Two hooks hold one side of a parcel under a drone, and this piece joins them to the bar on which they swing out by 11 degrees. From the middle of the bar's axis, the bar offers a flat face 6 mm outboard, 10 mm high, with M4 threads 36 and 52 mm to each side; the hooks are to be screwed on the outboard side, centred 59 mm to each side and 86 mm down, each by two M3 screws 10 mm apart. Landing-gear legs, 16 mm thick, pass 68 mm to each side: their inner surface is 10.1 mm outboard at the axis's height and leans away 16 degrees going down. Half a 28 N parcel hangs here, three times that in a hard landing, and one hook may be shoved sideways with 50 N at 130 mm down. Yearly need: 200.

The bar's face is upright and the hooks hang straight below it, so the claw can stay flat: a laser-cut plate of 4 mm 7075 with no bends. That alloy also gives the hooks' M3 screws a sound thread in 4 mm.

Two bands, 20 mm wide, hang from a yoke on the bar. A shove of 50 N acts 100 mm below the place where a band meets the yoke. That is 5 N m on a 20 x 4 mm section, or 94 MPa, far below what 7075 yields at. Inside, sloping gussets spread the force toward the bar's screws.

Fitted, the plate's outer face is 10 mm from the axis, while the legs are at 10.1 mm and closer still above. So the plate is only 58 mm wide to each side at the bar and slopes out to the bands' full 69 mm by 22 mm down, where the legs have leaned away. Corners are rounded 3 mm. The bar's screws pass 4.5 mm holes.

The part in OpenSCAD (millimetres):

```openscad
// Claw.

$fn = 96;

M4_CLEAR = 4.5;
CLAW_T = 4;
PIVOT_Z = 261;
BAR_W = 12;
BAR_H = 10;
// a hook gives 2 mm under 20 N sideways, and bears 80 N
BAND_Y = 59;
BAND_W = 20;
BAND_CORNER = 3;
// where these slopes leave the bar and meet the band; the shoulder clears the leg
CLAW_SHOULDER = [58, -22];
CLAW_GUSSET = [30, -30];
CLAW_SCREWS = [-52, -36, 36, 52];
SPLICE_Z = 175;
SPLICE_H = 14;
SPLICE_PITCH = 10;

// Rounds every corner, outer ones first, then inner ones.
module fillet_corners(r) {
    offset(r = -r) offset(delta = r)
        offset(r = r) offset(delta = -r)
            children();
}

// Two bands on a yoke, seen from the side, about the pivot.
module claw_outline() {
    inner = BAND_Y - BAND_W / 2;
    outer = BAND_Y + BAND_W / 2;
    bottom = SPLICE_Z - SPLICE_H / 2 - PIVOT_Z;
    half = [
        [CLAW_SHOULDER[0], BAR_H / 2],
        [CLAW_SHOULDER[0], -BAR_H / 2],
        [outer, CLAW_SHOULDER[1]],
        [outer, bottom],
        [inner, bottom],
        [inner, CLAW_GUSSET[1]],
        [CLAW_GUSSET[0], -BAR_H / 2]
    ];
    difference() {
        fillet_corners(BAND_CORNER)
            polygon(concat(
                [for (p = half) [-p[0], p[1]]],
                [for (i = [len(half) - 1 : -1 : 0]) half[i]]
            ));
        for (y = CLAW_SCREWS)
            translate([y, 0]) circle(d = M4_CLEAR);
    }
}

module splice_holes() {
    for (y = [-BAND_Y, BAND_Y], dy = [-SPLICE_PITCH / 2, SPLICE_PITCH / 2])
        translate([y + dy, SPLICE_Z - PIVOT_Z])
            circle(d = 3);  // M3
}

module claw() {
    translate([BAR_W / 2, 0, 0])
        rotate([90, 0, 90])
            linear_extrude(height = CLAW_T)
                difference() {
                    claw_outline();
                    splice_holes();
                }
}

claw();
```
